- Drives the hollow input shaft of a robot's forearm reducer from a toothed belt.
- Belt: HTD 5M, 9 mm wide, pulling up to 117 N. The motor's pulley has 27 teeth, turns at 3000 rpm, and guides the belt on one side only.
- Wanted at the shaft: about 2080 rpm.
- Shaft: Ø38 with a 4 mm parallel key, and a Ø42 shoulder as datum. Beyond it, 29 mm of shaft are free.
- Belt's middle: 14.5 mm from the shoulder. The other pulley's guide is on the side away from the shoulder.
- Dry, closed room; starts and stops all day.
- 300 a year.

3000 × 27 / 39 = 2077 rpm, so it gets 39 teeth. The torque is only 117 N × 31 mm = 3.6 N·m, which aluminium carries easily, and less inertia helps a shaft that reverses all day. I turn it from 6061 bar.

From the shoulder come an 8 mm hub of Ø50, a 1 mm rim of Ø66, and 10.5 mm of teeth for the 9 mm belt. One rim is enough, since the other pulley guides the opposite edge. With the far end open, the belt slips on sideways, and a small end mill can cut the round tooth grooves from that end. Under them 7.5 mm of metal is left over the keyway.

The key takes the torque. An M4 set screw in the hub, a quarter turn from it, stops the pulley from creeping along the shaft. The whole is 19.5 mm long.

CAD program (CadQuery, mm):

```python
"""J4 pulley."""

import math
import cadquery as cq

LEAD = 0.5  # lead-in of bores and spigots
KEYWAY = {3: 1.4, 4: 1.8, 5: 2.3, 6: 2.8}  # DIN 6885: depth in the hub

BELT_PITCH = 5
BELT_LINE = 0.57
PULLEY_HUB_D = 50
PULLEY_RIM_H = 3
PULLEY_HUB, PULLEY_RIM, PULLEY_FACE, PULLEY_GROOVE, PULLEY_DEPTH, SET_SCREW = 8, 1, 10.5, 3.2, 2.2, (4, 6)
PULLEY_L = PULLEY_HUB + PULLEY_RIM + PULLEY_FACE

teeth, bore, key = 39, 38, 4

r = teeth * BELT_PITCH / (2 * math.pi) - BELT_LINE
groove_r = r - PULLEY_DEPTH + PULLEY_GROOVE / 2
hub, rim, face = PULLEY_HUB_D / 2, round(r + PULLEY_RIM_H), PULLEY_HUB + PULLEY_RIM

# Hub, one rim, then the teeth
section = [
    (bore / 2 + LEAD, 0),
    (hub - LEAD, 0),
    (hub, LEAD),
    (hub, PULLEY_HUB),
    (rim, PULLEY_HUB),
    (rim, face),
    (r, face),
    (r, PULLEY_L),
    (bore / 2 + LEAD, PULLEY_L),
    (bore / 2, PULLEY_L - LEAD),
    (bore / 2, LEAD),
]
pulley = cq.Workplane("XZ").polyline(section).close().revolve(360, (0, 0), (0, 1))

# Set screw, through the +y wall of the hub
set_screw = (
    cq.Workplane("XZ", origin=(0, 0, PULLEY_HUB / 2))
    .circle(SET_SCREW[0] / 2)
    .extrude(-PULLEY_HUB_D)
)

# Belt grooves, open to the outside
grooves = (
    cq.Workplane("XY", origin=(0, 0, face))
    .polarArray(groove_r + PULLEY_GROOVE / 2, 0, 360, teeth)
    .slot2D(2 * PULLEY_GROOVE, PULLEY_GROOVE)
    .extrude(PULLEY_FACE)
)

keyway = cq.Workplane("XY").box(bore / 2 + KEYWAY[key], key, PULLEY_L, centered=(False, True, False))

result = pulley.cut(set_screw).cut(grooves).cut(keyway)
```
